- Closes the middle of a toy car's wheel and hides the shaft's end. It must stay on when cats bite or paw at it.
- Datum: the car's middle on the axle, z outward; mm.
- Hub: round well, radius 5.9, rim at z 31.5. The well's floor lies between z 22.6 and 23.9 and has two opposite windows, 3.4 wide, from radius 4 to 5.8.
- Inside the well: shaft end at z 31.1; spring fingers within radius 2.5, up to z 30.1, which need room to spread 0.4.
- Tyre: hole radius 7.2, outer edge at z 32.9, to be met flush.
- Behind the hub: the car's side, at z 20, which doesn't turn and must not be touched.
- Outer limit: z 33.5, half the car's width of 67.
- Turns at up to 600 rpm; no steady load.
- Bench assembly by hand, without glue; 400,000 a year.

With windows in the well's floor, the cap can snap in from outside and show no fixing. Two hooks reach down the well and catch under the floor with 0.35 mm barbs.

They are 3 mm wide, 1.2 mm thick and free over 6 mm, so snapping in strains them by 1.5 x 1.2 x 0.35/6² = 1.8 %. ABS takes that for a part that is fitted once. Flat backs leave the hooks room to bend inward in their windows.

The cap rests on the well's rim. Its edge, radius 7.1, ends level with the tyre, so a claw finds no step. From there it domes to z 33.5. At 1.3 mm thick it leaves 1.1 mm over the shaft's end.

It is injection moulded, with two slides for the barbs. The gate lies on the rim, where the tyre covers it.

The model, in build123d:

```python
"""Hub cap."""

import math
from build123d import *

DRAFT = 0.6  # degrees, on ribs, bosses and pockets
SLOPE = math.tan(math.radians(DRAFT))
FIT = 0.1
BARB = 0.35
TYRE_R = 19
TREAD = 23
TYRE_DOME = 10.5
TYRE_FULL = 2.2
HUB_IN = 22.6
CAP_R, CAP_T = 7.2, 1.3
WELL_R, CAP_SEAT, CAP_SKIRT, CAP_HOOK_WIDE, CAP_HOOK_T, CAP_HOOK_BACK = 5.9, 31.5, 28.5, 3, 1.2, 4.5
HIGH = (Align.CENTER, Align.CENTER, Align.MAX)


def polar(radius, degrees):
    return radius * math.cos(math.radians(degrees)), radius * math.sin(math.radians(degrees))


def rib(x0, x1, y0, y1, tip, root):
    """A drafted block along z, with these sizes at its tip."""
    grow = 2 * SLOPE * abs(tip - root)
    with BuildPart() as block:
        with BuildSketch(Plane(((x0 + x1) / 2, (y0 + y1) / 2, root), (1, 0, 0), (0, 0, tip - root))):
            Rectangle(abs(x1 - x0) + grow, abs(y1 - y0) + grow)
        extrude(amount=abs(tip - root), taper=DRAFT)
    return block.part


def dome(turn, depth=0.0):
    """Radius and z on the tyre's dome, from the tread (0) to the axis (90 degrees), at a depth under it."""
    c, s = polar(1, turn)
    return (TYRE_R - depth) * abs(c) ** (2 / TYRE_FULL), TREAD + (TYRE_DOME - depth) * abs(s) ** (2 / TYRE_FULL)


def dome_to(radius, depth=0.0, count=8):
    """Points on the dome from the tread in to this radius."""
    last = math.degrees(math.acos((radius / (TYRE_R - depth)) ** (TYRE_FULL / 2)))
    return [dome(last * k / count, depth) for k in range(count + 1)]


rim, top = dome_to(CAP_R)[-1][1], TREAD + TYRE_DOME
skirt, catch = WELL_R - FIT, HUB_IN - FIT
hook, tip = skirt - 0.1, catch - 1.3
with BuildPart() as between_hooks:  # two hooks are left of the skirt; they catch under the hub's floor
    with Locations((0, 0, CAP_SKIRT)):
        Cylinder(CAP_R, CAP_SKIRT, align=HIGH)
    add(rib(-CAP_R, CAP_R, -CAP_HOOK_WIDE / 2, CAP_HOOK_WIDE / 2, tip, CAP_SKIRT), mode=Mode.SUBTRACT)
with BuildPart() as cap:
    with BuildSketch(Plane.XZ):
        with BuildLine():
            under = (skirt - CAP_HOOK_T - 0.2, top - CAP_T - 0.3)
            TangentArc((0, top), (CAP_R - 0.25, rim), tangent=(1, 0))
            Polyline((CAP_R - 0.25, rim), (CAP_R - FIT, rim - 0.2), (CAP_R - FIT, CAP_SEAT), (skirt, CAP_SEAT), (hook, catch), (skirt + BARB, catch), (skirt + BARB, catch - 0.3),
                     (hook - 0.3, tip), (hook - CAP_HOOK_T, tip), under)
            TangentArc((0, top - CAP_T), under, tangent=(1, 0))
            Line((0, top - CAP_T), (0, top))
        make_face()
    revolve(axis=Axis.Z)
    add(between_hooks.part, mode=Mode.SUBTRACT)
    add(rib(-CAP_HOOK_BACK, CAP_HOOK_BACK, -CAP_HOOK_WIDE, CAP_HOOK_WIDE, CAP_SKIRT, tip), mode=Mode.SUBTRACT)  # flat backs leave the hooks room to bend in their windows

result = cap.part
```
